A removable tray catches frozen tissue waste under a blade. Its body is a channel bent from 1 mm 304 stainless sheet, open at both ends, and your part closes one end. The same part must serve both ends.

Seen along the channel, with the underside as datum, the outside is 87 mm wide. The front wall's top is 14 mm up and the rear wall's 30 mm up. The bends have an outside radius of 2 mm.

The tray is lifted out, washed and wiped with 70% ethanol, and used at −35 °C. It must hold melt water up to the front wall's edge and leave no pocket for tissue. Fingers run along the top, so no corner may stand proud. With two in each machine we need 800 a year.

A flat blank covering the channel's whole outer section closes it with one seam round the outside. A plate set inside would need a closer fit and would leave a step.

It is cut by laser from 1 mm 304 stainless steel, the channel's own metal and thickness, and welded on. The outline is 87 mm wide, and its lower corners have the bends' 2 mm radius, so the edges lie flush for the weld.

The top is one straight slope from 14 mm at the front to 30 mm at the rear. It meets both walls at their own height, so no corner stands up, and nowhere is it lower than the front wall's edge.

Being flat, the blank turns over to serve the opposite end.

The model, in FreeCAD:

```python
"""Tray end."""

import FreeCAD as App
import Part
from FreeCAD import Vector

WASTE_SECTION = [(-87, 14), (-87, 1), (-2, 1), (-2, 30)]

# The sides and the floor of the section, each moved out by 1
outward = [(-1, 0), (-1, -1), (1, -1), (1, 0)]
corners = [Vector(x + dx, 0, z + dz) for (x, z), (dx, dz) in zip(WASTE_SECTION, outward)]

profile = Part.Face(Part.makePolygon(corners + corners[:1]))
p = profile.extrude(Vector(0, 1, 0))

# Round the two lower corners
lower = [e for e in p.Edges if abs(e.CenterOfMass.z) < 1e-4 and abs(e.Length - 1) < 1e-4]
result = p.makeFillet(2, lower)
Part.show(result)
```
